Background: a toothed belt runs between two screws under a conveyor. A cover shuts it in from the front, but a hand that reaches through the board port could still get at it from behind. This part closes that side.

Datum: x from the middle between the screws, y to the rear, z from the floor.
- Two posts, 60 wide, stand at x = ±324 with their front faces at y = 294.5. Each has an M4 thread at x = ±300, z = 790; the cover's spacers screw in there too.
- The screws, 10 mm thick, pass at x = ±324, z = 790.
- The cover's rear edge lies at y = 291.5, from z = 748 to 812.
- The pulleys end at y = 289.
- A belt tensioner's 14 mm shoulder passes through at x = -250 and is set anywhere from z = 765 to 786. It bears on a steel bracket whose front face lies at y = 294.5, from x = -272 to -228 and up to z = 798. The bracket is 4 thick, and its own slot is 6.6 wide with end centres at z = 765 and 786. With the belt taut the shoulder stands at z = 782.4, and the belt runs over the tensioner's 26 mm wheel with its rear edge at y = 286.5.
- No load but a hand. 200 a year.

A flat plate is enough, so it is laser-cut from 1.5 mm DC01 and zinc plated, with no bend. It lies on the posts' front faces, 4 mm clear of the pulleys.

I make it as high as the cover, 748 to 812. The gap between the two is then 1.5 mm, too narrow for a finger. It is 628 long: each end laps 20 mm onto its post, and stops 5 mm short of the turning screw, so it needs no holes for the screws.

The tensioner needs a slot, 15 mm wide for the 14 mm shoulder and 21 between its end centres, so that the belt can be tensioned with the guard in place. Above or below the shoulder up to 21.5 mm of the slot stays open, enough for a finger; the tensioner's bracket lies against the plate there and shuts it, all but its own 6.6 mm slot. A slim finger can still enter that, and ISO 13857 asks for 20 mm to the belt behind a slot of 6 to 8 mm. With the belt taut the shoulder reaches up to z = 789.4 and shuts the slot's upper end, at 789.3; only the part below the shoulder is open. From there the belt is 12 mm in from the bracket's rear face and at least 17.8 mm off to the side, so √(12² + 17.8²) = 21 mm away. Two 4.5 mm holes let the cover's own spacers clamp the plate to the posts. It therefore needs no screws of its own.

The part in CadQuery (millimetres):

```python
"""Guard back."""

import cadquery as cq

FRONT_GUIDE = 330
RAIL_T = 12
RAIL_FACE = -3.5
RAIL_BACK = RAIL_FACE - RAIL_T
WIDTH_X = 324
WIDTH_SCREW_Z = 790
UPRIGHT_T = 20
UPRIGHT_Y = FRONT_GUIDE + RAIL_BACK - UPRIGHT_T
GUARD_Z = (748, 812)
GUARD_T = 1.5
GUARD_SCREW_IN = 24
IDLER_AT = (-250, 782.4)
IDLER_SLOT = (765, 786)
CLEAR = {2.5: 2.9, 3: 3.4, 4: 4.5, 5: 5.5, 6: 6.6, 8: 9}
BOTH = (-1, 1)

GUARD_SCREWS = [(s * (WIDTH_X - GUARD_SCREW_IN), WIDTH_SCREW_Z) for s in BOTH]


def idler_slot(plate, wide, deep):
    return (
        plate.pushPoints([(IDLER_AT[0], sum(IDLER_SLOT) / 2)])
        .slot2D(IDLER_SLOT[1] - IDLER_SLOT[0] + wide, wide, 90)
        .cutBlind(deep)
    )


def make_guard_back():
    back = cq.Workplane("XZ", origin=(0, UPRIGHT_Y, 0))
    plate = (
        back.center(0, sum(GUARD_Z) / 2)
        .rect(2 * (WIDTH_X - 10), GUARD_Z[1] - GUARD_Z[0])
        .extrude(GUARD_T)
        .edges("|Y")
        .fillet(3)
        .copyWorkplane(back)
    )
    plate = idler_slot(plate, 15, GUARD_T)
    return (
        plate.copyWorkplane(back)
        .pushPoints(GUARD_SCREWS)
        .circle(CLEAR[4] / 2)
        .cutBlind(GUARD_T)
    )


result = make_guard_back()
```
